A light indoor robot rolls on two flat plastic discs, each 147.4 mm in diameter and 6.35 mm thick with a plain square rim, and each disc needs a tread that brings the wheel to about 152 mm. The tread has to grip hard floors and thin carpet, carry about 10 N, and pass on 0.5 N m of drive or braking torque without creeping round the rim or climbing off it in a turn. It should go on and come off by hand, and the yearly need is 200.

The disc's rim is plain, so the tread has to hold itself. I make it a U-shaped ring in natural rubber, which grips floors well and stretches enough to be fitted by hand.

The moulded groove is 146.4 mm across and 5.85 mm wide, so it is 1 mm smaller and 0.5 mm narrower than the disc. The ring is tight round the rim and pinches its faces. At the tread, 0.5 N m is only 0.5 / 0.076 = 6.6 N. The lips are 1.8 mm thick and come in to 140 mm, so they reach about 3.2 mm down each face and keep the tyre on in a turn. Passing a lip over the rim stretches it by 147.4 / 140, or 5%.

The ring is 9.5 mm wide with 3 mm of tread. It is pressed between two turned mould halves round a loose core ring. The halves part at the tread's edge, which keeps flash off the running face.

The model, in build123d:

```python
"""Tyre. A U that wraps the disc's rim, at its moulded size; its middle plane is z = 0."""

from build123d import *

INCH = 25.4
WHEEL_D = 6 * INCH
DISC_D = 147.4
DISC_T = 6.35
TYRE_W, TYRE_LIP_D, TYRE_EDGE = 9.5, 140.0, 0.8
TYRE_STRETCH, TYRE_PINCH = 1.0, 0.5

with BuildPart() as part:
    with BuildSketch(Plane.XZ):
        with Locations((TYRE_LIP_D / 2, 0)):
            RectangleRounded((WHEEL_D - TYRE_LIP_D) / 2, TYRE_W, TYRE_EDGE, align=(Align.MIN, Align.CENTER))
        Rectangle(DISC_D - TYRE_STRETCH, DISC_T - TYRE_PINCH, mode=Mode.SUBTRACT)
    revolve(axis=Axis.Z)

result = part.part
```
